- Closes the rear of a stepper motor and holds the bearing that fixes the shaft lengthwise.
- Datum: the stator's rear face, positive rearwards; x right and y up, seen from the rear.
- Stator: 56.4 mm square, corner recesses to 18 mm from the centre planes, bore 35.2 JS6; the bell's rim in that bore coaxial with the bearing's seat within 0.01 mm. The rotor's air gap in it is 0.07 mm and must stay open.
- Bearing 22 × 7 mm at 2.5 to 9.5, inner ring 12.5 mm outside, fixed both ways. Loads: about 120 N radial, 40 N rearward. An 8 mm shaft passes through.
- Four M3 tie screws at (15.5, 25) and each quarter turn, reaching 6.4 mm in.
- Slot insulator: octagon 50.4 mm across flats, bore 37.4 mm, out to 5.6; pegs at its corners, within radius 26.8, out to 7.1.
- Winding board: octagon 49.8 mm across flats, bore 37.2 mm, at 5.6 to 6.4, wire tips at 7.0, with an insulating film at 7.15 to 7.4 to be backed up. Its 16 mm tab leaves through the top.
- Encoder carrier on the outer face at 13: 12.1 mm slot, M2.5 screws at radius 21, at 0° and 207°, reaching 4 mm in.
- Cover: four M2.5 screws at (±17.3, ±17.3), reaching 5 mm in.
- 20,000 needed yearly.

Two things must be accurate here: the bearing's centre and its shoulder. The bell is therefore die-cast in A380 and turned at the faces, the 35.2 mm rim, the seat and the encoder's pilot.

The seat is 22.02 mm, which leaves room for retaining compound to fix the outer ring both ways. Its shoulder is relieved to 17.5 mm, so it touches only the outer ring.

In the widest seat, 22.03 mm (JS7), a 21.991 mm ring can set 0.02 mm off centre. With 0.01 mm between seat and rim, and 0.008 mm for the rim's play in the stator, that takes 0.038 mm of the 0.07 mm air gap and leaves 0.032 mm for the rotor's run-out and bending.

The M3 holes are tapped 7.5 mm deep for the 6.4 mm of screw and end blind. The M2.5 screws need more thread than the 3.5 mm floor gives, so six pads rise inside and make it 5.6 mm. The same pads back up the insulating film at 7.4 mm.

A notch in the top wall, 18 mm wide and 7.4 mm deep, lets the board's tab out with 1 mm on each side. It opens to the stator face, so the core of the die forms it without a slide. The pilot, 12 × 1.5 mm, centres the encoder carrier.

CAD program (FreeCAD, mm):

```python
"""Rear bell, drawn with its stator face up at z = 0 and its floor below.

It is turned over about Y when it is fitted, so the brief's x and rearward depth are -x and -z here.
"""

import math
import FreeCAD as App
import Part
from FreeCAD import Vector

FRAME = 56.4
RECESS = 18  # from a centre plane to the wall of a corner recess
RECESS_R = 5
CORNER_R = 1.5
TIE_AT = (15.5, 25)  # one of four, in a pinwheel
BELL_L = 13
SHEET = 0.5
STATOR_SHEETS = 108  # the stack comes within 0.25
STACK_L = STATOR_SHEETS * SHEET
STACK_MID = BELL_L + STACK_L / 2
STOCK = 0.4  # left on the casting where it is turned
CAST_DRAFT = 1
CORE_DRAFT = 3
CAST_R = 0.8
BELL_FLOOR = 3.5
POCKET = 25.7  # from the axis to a side of the eight-sided room for the coils
RIM_H = 1.5
RIM_BORE = 31.6
BOSS_D = 26
LEAD_IN = 0.3
LEAD_NOTCH_W = 18
LEAD_NOTCH_DEPTH = 7.4
PAD_D = 6
PAD_AT = 7.4  # from the stator face to the pads that take the rear screws
REAR_HOLE = 9
REAR_PILOT_D, REAR_PILOT_H = 12, 1.5  # centres the encoder carrier
TIE_TAP_DEPTH, TIE_DRILL_DEPTH = 7.5, 9
PAD_TAP_DEPTH, PAD_DRILL_DEPTH = 6.6, 7.4
RIM_RELIEF = 0.25
SHOULDER_RELIEF = 0.8
BEARING_W = 7
SEAT_D, BONDED_SEAT_D = 22.01, 22.02  # the middles of their bands
SEAT_RELIEF_D = 17.5
POLES = 8
BORE = 35.2
RIM_D = BORE  # the bells' rims are a transition fit in it, so the magnets' pull finds at most 0.016 of play there
BEARING_SPAN = 59  # between the shaft's shoulders
FRONT_SHOULDER = STACK_MID - BEARING_SPAN / 2
OCTAGON_R = 3.3
CARRIER_SCREW_AT, CARRIER_SCREW_ANGLES = 21, (0, 207)
COVER_SCREW_AT = 17.3  # on both axes


def slope(degrees):
    return math.tan(math.radians(degrees))


def turned(point, degrees):
    c, s = math.cos(math.radians(degrees)), math.sin(math.radians(degrees))
    return (point[0] * c - point[1] * s, point[0] * s + point[1] * c)


TIES = [turned(TIE_AT, a) for a in (0, 90, 180, 270)]
COVER_SCREWS = [turned((COVER_SCREW_AT, COVER_SCREW_AT), a) for a in (0, 90, 180, 270)]
CARRIER_SCREWS = [turned((CARRIER_SCREW_AT, 0), a) for a in CARRIER_SCREW_ANGLES]


def rounded(points, radii):
    """The closed wire through the points, with a radius (or 0) at each."""
    corners = []
    for i, (p, r) in enumerate(zip(points, radii)):
        if not r:
            corners.append((p, None, p))
            continue
        back = (points[i - 1] - p).normalize()
        on = (points[(i + 1) % len(points)] - p).normalize()
        half = back.getAngle(on) / 2
        reach = r / math.tan(half)
        middle = p + (back + on).normalize() * (r / math.sin(half) - r)
        corners.append((p + back * reach, middle, p + on * reach))
    edges = []
    for i, (start, middle, end) in enumerate(corners):
        if middle is not None:
            edges.append(Part.Arc(start, middle, end).toShape())
        edges.append(Part.LineSegment(end, corners[(i + 1) % len(corners)][0]).toShape())
    return Part.Wire(edges)


def frame_outline(inset=0):
    """The square with its four corner recesses."""
    half, arm = FRAME / 2 - inset, RECESS - inset
    points, radii = [], []
    for a in (0, 90, 180, 270):
        points += [Vector(*turned(p, a), 0) for p in ((half, -arm), (half, arm), (arm, arm))]
        radii += [CORNER_R - inset, CORNER_R - inset, RECESS_R + inset]
    return rounded(points, radii)


def octagon(inset=0):
    corner = (POCKET - inset) / math.cos(math.pi / POLES)
    points = [Vector(*turned((corner, 0), (i + 0.5) * 360 / POLES), 0) for i in range(POLES)]
    return rounded(points, [OCTAGON_R - inset] * POLES)


def revolved(points, radii=None):
    """A half section, as (radius, z), revolved about Z."""
    wire = rounded([Vector(r, 0, z) for r, z in points], radii or [0] * len(points))
    return Part.Face(wire).revolve(Vector(0, 0, 0), Vector(0, 0, 1), 360)


def drafted(outline, start, end, angle):
    """The outline extruded from one height to another, narrowing by its draft."""
    inset = abs(end - start) * slope(angle)
    wires = [outline().translated(Vector(0, 0, start)), outline(inset).translated(Vector(0, 0, end))]
    return Part.makeLoft(wires, True, True)


BOSS_TOP = FRONT_SHOULDER - BELL_L  # from the stator face, below it
REAR_SEAT_FLOOR = BOSS_TOP - BEARING_W
POCKET_FLOOR = BELL_FLOOR - BELL_L


def bell_rim():
    rim = RIM_D / 2 + STOCK / 2
    height = RIM_H - POCKET_FLOOR
    return Part.makeCone(rim + height * slope(CORE_DRAFT), rim, height, Vector(0, 0, POCKET_FLOOR))


def bell_room(seat_floor, hole_d, hole_end, pads):
    """What the die's core takes out of a bell whose stator face is z = 0 and whose floor lies below."""
    lean = slope(CORE_DRAFT)
    rim_bore, boss, seat, hole = RIM_BORE / 2, BOSS_D / 2, SEAT_D / 2 - STOCK - 0.3, hole_d / 2 - STOCK
    groove_floor = POCKET_FLOOR - 0.3
    room = drafted(octagon, STOCK, POCKET_FLOOR, CORE_DRAFT).cut(bell_rim())
    room = room.makeFillet(CAST_R, [e for e in room.Edges if e.BoundBox.ZMax < POCKET_FLOOR + 0.01])
    for x, y in pads:
        room = room.cut(Part.makeCone(PAD_D / 2 + 0.3, PAD_D / 2, -PAD_AT - POCKET_FLOOR, Vector(x, y, POCKET_FLOOR)))
    inner = revolved(
        [(0, hole_end), (hole - (seat_floor - hole_end) * lean, hole_end), (hole, seat_floor + STOCK), (seat, seat_floor + STOCK),
         (seat + (BOSS_TOP - seat_floor) * lean, BOSS_TOP), (boss, BOSS_TOP), (boss + (BOSS_TOP - groove_floor) * lean, groove_floor),
         (rim_bore - (RIM_H - groove_floor) * lean, groove_floor), (rim_bore, RIM_H), (0, RIM_H)],
        [0, 0, 0, CAST_R, 0, 0, CAST_R, CAST_R, 0, 0])
    return room.fuse(inner)


def bell_turning(seat_d, seat_floor):
    """What the lathe takes from the stator side: face, rim and bearing seat."""
    rim, seat = RIM_D / 2, seat_d / 2
    return [
        revolved([(FRAME, 0), (FRAME, RIM_H), (rim - LEAD_IN, RIM_H), (rim, RIM_H - LEAD_IN), (rim, -RIM_RELIEF), (rim + 2, -RIM_RELIEF), (rim + 2, 0)]),
        revolved([(0, seat_floor), (seat, seat_floor), (seat, BOSS_TOP - LEAD_IN), (seat + LEAD_IN, BOSS_TOP), (0, BOSS_TOP)]),
    ]


def pilot_turning(pilot_d, pilot_h):
    """What the lathe takes from the outer side: face and pilot."""
    face, pilot = -BELL_L, pilot_d / 2
    return revolved([(FRAME, face), (pilot, face), (pilot, face - pilot_h + LEAD_IN), (pilot - LEAD_IN, face - pilot_h), (FRAME, face - pilot_h)])


REAR_TIES = [(-x, y) for x, y in TIES]
REAR_PADS = [(-x, y) for x, y in COVER_SCREWS + CARRIER_SCREWS]


def rear_bell_skin():
    skin = drafted(frame_outline, STOCK, -BELL_L - STOCK, CAST_DRAFT)
    pilot = Part.makeCone(REAR_PILOT_D / 2 + STOCK, REAR_PILOT_D / 2 + STOCK + 0.1, REAR_PILOT_H, Vector(0, 0, -BELL_L - REAR_PILOT_H))
    return skin.fuse(pilot)


def rear_bell_casting():
    casting = rear_bell_skin().fuse(bell_rim()).removeSplitter()
    casting = casting.cut(bell_room(REAR_SEAT_FLOOR, REAR_HOLE, -BELL_L - REAR_PILOT_H, REAR_PADS))
    top = (LEAD_NOTCH_W + 0.8) / 2
    bottom = top - (LEAD_NOTCH_DEPTH + STOCK) * slope(CORE_DRAFT)
    notch = rounded(
        [Vector(x, FRAME / 2, z) for x, z in ((-top, STOCK), (-bottom, -LEAD_NOTCH_DEPTH), (bottom, -LEAD_NOTCH_DEPTH), (top, STOCK))],
        [0, CAST_R, CAST_R, 0])
    return casting.cut(Part.Face(notch).extrude(Vector(0, -6, 0)))


def make_rear_bell():
    bell = rear_bell_casting()
    for chips in bell_turning(BONDED_SEAT_D, REAR_SEAT_FLOOR):
        bell = bell.cut(chips)
    bell = bell.cut(pilot_turning(REAR_PILOT_D, REAR_PILOT_H))
    bell = bell.cut(Part.makeCylinder(SEAT_RELIEF_D / 2, SHOULDER_RELIEF, Vector(0, 0, REAR_SEAT_FLOOR - SHOULDER_RELIEF)))
    bell = bell.cut(Part.makeCylinder(REAR_HOLE / 2, 2 * FRAME, Vector(0, 0, -FRAME)))
    for x, y in REAR_TIES:
        bell = bell.cut(Part.makeCylinder(3 / 2, TIE_TAP_DEPTH, Vector(x, y, -TIE_TAP_DEPTH)))  # M3
        bell = bell.cut(Part.makeCylinder(2.5 / 2, TIE_DRILL_DEPTH, Vector(x, y, -TIE_DRILL_DEPTH)))
    for x, y in REAR_PADS:
        bell = bell.cut(Part.makeCylinder(2.5 / 2, PAD_TAP_DEPTH, Vector(x, y, -BELL_L)))  # M2.5
        bell = bell.cut(Part.makeCylinder(2.05 / 2, PAD_DRILL_DEPTH, Vector(x, y, -BELL_L)))
    return bell.removeSplitter()


result = make_rear_bell()
Part.show(result)
```
